In a vacuum drying oven, six shelves of 392 × 359 × 3 mm get their heat from the chamber's side walls, 320 W each, through one rack on each wall; 2,000 racks a year. The chamber is 419 mm wide, 349 mm high with R25 corners and 362 mm deep, and the door gasket reaches 5 mm into its mouth; M5 studs with 6.5 mm collars stand on each wall 18 and 350 mm behind the mouth, at 133.75 and 23.75 mm below and 113.75 mm above mid-height. Shelves sit 55 mm apart, can be moved by the user, bear 50 N each with a 340 mm wide tray, and must stay level when drawn out, at up to 125 °C in solvent vapour, and the racks come out for cleaning.

With almost no air, heat reaches the shelves mainly by contact, so the rack is aluminium 6063-T6 with a flat 3 mm web on the wall. One extruded profile forms web and runners together, with no joint between them. It is sawn to 350 mm and drilled.

Twelve runners at 27.5 mm let shelves move by half a step. Each reaches 22 mm from the wall and laps the shelf by 8.5 mm. Six shelves that draw alike take at most 53 W each from each side; over 15 mm of runner, 350 × 3 mm in section, that costs some 4 K. A shelf that draws alone can take more; even the wall's whole 320 W would cost some 23 K there. The dry joint between runner and shelf, 350 × 8.5 mm and lightly pressed, costs more: in vacuum some tens of kelvin at 53 W, which keeps a lone shelf well below 320 W. That drop is still to be measured on a loaded shelf.

Above each runner a guide leaves the shelf 1.5 mm of side play, and its lip, 1.5 mm over the shelf, holds a drawn shelf nearly level.

The web is 305.5 mm high and just enters the chamber's corner radii, so its wall-side edges have 2 mm chamfers. The 7.5 mm stud holes clear the collars and lie midway in the 17 mm spaces between guide and next runner, where a nut can be reached.

CAD program (FreeCAD, mm):

```python
"""Shelf rack. The origin lies on the chamber's wall, at mid-height and 184 mm behind the mouth;
x runs along the chamber's depth, y up and z away from the wall."""

import FreeCAD as App
import Part
from FreeCAD import Vector

ROOM_W = 419
SHELF_W = 392
SHELF_PITCH = 55
SHELVES = 6
RACK_L = 350
RACK_T = 3
POST_HOLE_D = 7.5
RUNNER_H, RUNNER_PITCH = 22, SHELF_PITCH / 2
GUIDE_H, GUIDE_GAP, GUIDE_LIP = (ROOM_W - SHELF_W) / 2 - 1.5, 4.5, 6  # a guide's lip keeps a drawn shelf level
RACK_H = (2 * SHELVES - 1) * RUNNER_PITCH + RACK_T
POST_HOLES = [(x, k * RUNNER_PITCH + (GUIDE_GAP + RACK_T) / 2) for x in (-166, 166) for k in (-5, -1, 4)]  # between the runners


def rack_section():
    """A web that lies on the heated wall, relieved at the chamber's corners, and twelve runners, each with its guide."""
    runners = []
    for i in range(2 * SHELVES):
        left = i * RUNNER_PITCH - RACK_H / 2
        right = left + RACK_T
        lip = right + GUIDE_GAP
        runners += [
            (left, RACK_T),
            (left, RUNNER_H),
            (right, RUNNER_H),
            (right, GUIDE_H),
            (lip, GUIDE_H),
            (lip, GUIDE_H + GUIDE_LIP),
            (lip + RACK_T, GUIDE_H + GUIDE_LIP),
            (lip + RACK_T, GUIDE_H - RACK_T),
            (right, GUIDE_H - RACK_T),
            (right, RACK_T),
        ]
    # the outer runners stand flush with the web's ends, so the outline has no corner there
    outline = [(2 - RACK_H / 2, 0), (-RACK_H / 2, 2)] + runners[1:-1] + [(RACK_H / 2, 2), (RACK_H / 2 - 2, 0)]
    points = [Vector(-RACK_L / 2, y, z) for y, z in outline]
    return Part.Face(Part.makePolygon(points + points[:1]))


rack = rack_section().extrude(Vector(RACK_L, 0, 0))
holes = [Part.makeCylinder(POST_HOLE_D / 2, RACK_T + 2, Vector(x, y, -1)) for x, y in POST_HOLES]

result = rack.cut(holes)
Part.show(result)
```
